Behind a robot's elbow a servo motor sticks out and needs a cover, 300 a year. Datum: the joint face of the elbow housing, at the height of the forearm's roll axis; x right as seen from the front, z up, distances backward.

The housing's outline there runs from x = −103 to 150, with its top at z = 75 and its bottom at −46, rising to −23 at the left. From x = 0 the top falls by 1.3 degrees to each side, and the bottom rises as much to the right. The upper right corner has a radius of 40, the others 8. M5 threads are at (−90, 61), (108, 62), (−90, −12) and (45, −34). The motor is 60 square, centred on x = 91, z = 0, and reaches 52 back. Two leads, 7 and 5 mm, run from a plug block inside the housing to another motor below; they must leave downward at x = 18, 30 back, through a rubber grommet for a 22 mm hole.

It carries no load beyond knocks. It keeps foam dust off the motor and plugs, and a fitter takes it off from behind whenever the motor is changed.

The cover continues a curved, tapering casting and must survive knocks, so it is a sand casting in A356 like a thick-walled lid. A folded sheet cover wouldn't follow the rounded outline without several welded pieces.

It is 62 deep with a 5 mm end wall, which leaves 5 mm behind the motor. The side walls are 5.5, and the sloping top is 4.9. The outline matches the housing at the joint and narrows toward the back, so the pattern draws easily.

Each M5 screw sits at the bottom of an 11 mm recess and clamps 12 mm of metal near the joint. Short screws then do the job, and a straight key reaches all four from behind. Because the hood narrows, closed recesses for the two lower screws would run too close to the outside: at the back the wall beside the left one would thin to 0.5 mm and that under the other to 1.5, and both would break through the rounded rear edge. Such lips are sharp and won't survive knocks. So a 12 mm end mill opens both recesses to the outside over their last 20 mm: the left one, at the corner, both downward and to the left, and the other straight down. A diagonal slot through the corner would leave pointed edges of about 45 degrees. Where the notches end, the wall outside the recesses is 2.8 mm thick, and at least 4.7 mm of metal parts the notches from the room inside. The upper two are open already.

The joint face is milled flat and closes metal to metal; how well that keeps fine dust out is to be tested. A flat spot under the hood gives the grommet's lip a flat seat around its 22 mm hole; the wall there grows from 3.6 mm at the front to 5.1 at the back. The hole is closed, so before the hood comes right off, the grommet is pushed out and the two leads are unplugged, at the motor below and at the plug block.

The model, in FreeCAD:

```python
"""Elbow hood. Here z runs from the elbow's axis, 130 under the brief's datum; y runs backward from the joint face."""

import math
import FreeCAD as App
import Part
from FreeCAD import Vector

DRAFT = math.tan(math.radians(1.3))
STOCK = 3  # left on cast faces that are machined
BOX_REAR = 0
HOOD_REAR = 62
REAR_SECTION = (-103, 150, 84, 107, 205, 40)
HOOD_SECTION = (-96, 144, 88, 112, 172, 14)
HOOD_SCREWS, HOOD_FLANGE = [(-90, 191), (108, 192), (-90, 118), (45, 96)], 12
HOOD_GROMMET = (18, 30, 22)
HOOD_NOTCH = (12, 20)  # opens the lower screws' recesses to the outside: width, and depth from the back
X, Y, Z = Vector(1, 0, 0), Vector(0, 1, 0), Vector(0, 0, 1)
CLEARANCE = {3: 3.4, 4: 4.5, 5: 5.5, 6: 6.6, 8: 9, 10: 11, 12: 13.5, 16: 18}


def corner_points(corners, inset=0):
    """A closed, anticlockwise outline of (u, v, radius) corners, moved in by inset: (start, middle, end) of each corner."""
    points, out = [Vector(c[0], c[1], 0) for c in corners], []
    for k, here in enumerate(points):
        come = (here - points[k - 1]).normalize()
        go = (points[(k + 1) % len(points)] - here).normalize()
        bend = math.atan2(come.cross(go).z, come.dot(go))
        inward = (Z.cross(come) + Z.cross(go)).normalize()
        tip = here + inward * (inset / math.cos(bend / 2))
        radius = corners[k][2] if len(corners[k]) > 2 else 0
        radius = radius and max(radius - math.copysign(1, bend) * inset, 1)
        leg = radius * math.tan(abs(bend) / 2)
        out.append((tip - come * leg, tip + inward * math.copysign(radius / math.cos(bend / 2) - radius, bend), tip + go * leg))
    return out


def outline(corners, y, inset=0):
    """The outline as a wire at y, with u along x and v along z."""
    turns = [[Vector(p.x, y, p.y) for p in turn] for turn in corner_points(corners, inset)]
    edges = []
    for k, (start, middle, end) in enumerate(turns):
        if (start - turns[k - 1][2]).Length > 1e-5:
            edges.append(Part.LineSegment(turns[k - 1][2], start).toShape())
        if (end - start).Length > 1e-5:
            edges.append(Part.Arc(start, middle, end).toShape())
    return Part.Wire(edges)


def slab(corners, y0, y1):
    """An outline extruded square from y0 to y1."""
    return Part.Face(outline(corners, y0)).extrude(Y * (y1 - y0)).removeSplitter()


def barrel(x, z, d, length):
    """A cast cylinder along the pull, with draft, from the hood's back forward."""
    cone = Part.makeCone(d / 2, d / 2 - DRAFT * length, length)
    # the seam is turned to the nearer wall, top or bottom, where it is buried
    seam = 90 if z > 150 else -90
    cone.Placement = App.Placement(Vector(x, HOOD_REAR, z), App.Rotation(X, 90) * App.Rotation(Z, seam))
    return cone


def box_section(left, right, bottom, bottom_left, top, radius):
    """The elbow box seen from the front, crowned by its draft."""
    return [(left, bottom_left, 8), (0, bottom, 0), (right, bottom + right * DRAFT, 8), (right, top - right * DRAFT, radius), (0, top, 200), (left, top + left * DRAFT, 8)]


def box_loft(first, second, y0, y1, inset=0):
    """A part of the box between two sections, each (y, sizes), drawn out from y0 to y1."""
    def sizes(y):
        return [a + (b - a) * (y - first[0]) / (second[0] - first[0]) for a, b in zip(first[1], second[1])]
    return Part.makeLoft([outline(box_section(*sizes(y)), y, inset) for y in (y0, y1)], True, True)


REAR = (BOX_REAR, REAR_SECTION)
HOOD_END = (HOOD_REAR, HOOD_SECTION)
GROMMET_SEAT = Vector(HOOD_GROMMET[0], HOOD_GROMMET[1], REAR_SECTION[2] + 3.5)


def hood_notch(x, z):
    """The open end of a lower screw's recess; it runs out downward, and at the left corner to the left as well."""
    half, out = HOOD_NOTCH[0] / 2, 2 * HOOD_NOTCH[0]
    left = x - (out if x < 0 else half)
    return [(left, z - out), (x + half, z - out), (x + half, z + half, half), (left, z + half, half)]


def hood_form():
    form = box_loft(REAR, HOOD_END, BOX_REAR - STOCK, HOOD_REAR)
    back = max(form.Faces, key=lambda f: f.CenterOfMass.y)
    return form.makeFillet(4, back.Edges)


def hood_room():
    room = box_loft(REAR, HOOD_END, BOX_REAR - STOCK, HOOD_REAR - 5, 5.5)
    for x, z in HOOD_SCREWS:
        room = room.cut(barrel(x, z, 26, HOOD_REAR + 6))
    return room


hood = hood_form().cut(hood_room())

# joint face
hood = hood.cut(Part.makeBox(400, 20, 300, Vector(-200, BOX_REAR - 20, 0)))

# screw recesses
for x, z in HOOD_SCREWS:
    hood = hood.cut(Part.makeCylinder(11 / 2, HOOD_REAR - HOOD_FLANGE, Vector(x, BOX_REAR + HOOD_FLANGE, z), Y))

# grommet seat and hole
hood = hood.cut(Part.makeCylinder((HOOD_GROMMET[2] + 8) / 2, 4, GROMMET_SEAT, -Z))
hood = hood.cut(Part.makeCylinder(HOOD_GROMMET[2] / 2, 8, GROMMET_SEAT, Z))

for x, z in HOOD_SCREWS[2:]:
    hood = hood.cut(slab(hood_notch(x, z), HOOD_REAR - HOOD_NOTCH[1], HOOD_REAR + 1))

# clearance holes for the screws
for x, z in HOOD_SCREWS:
    hood = hood.cut(Part.makeCylinder(CLEARANCE[5] / 2, HOOD_FLANGE, Vector(x, BOX_REAR, z), Y))

result = hood
Part.show(result)
```
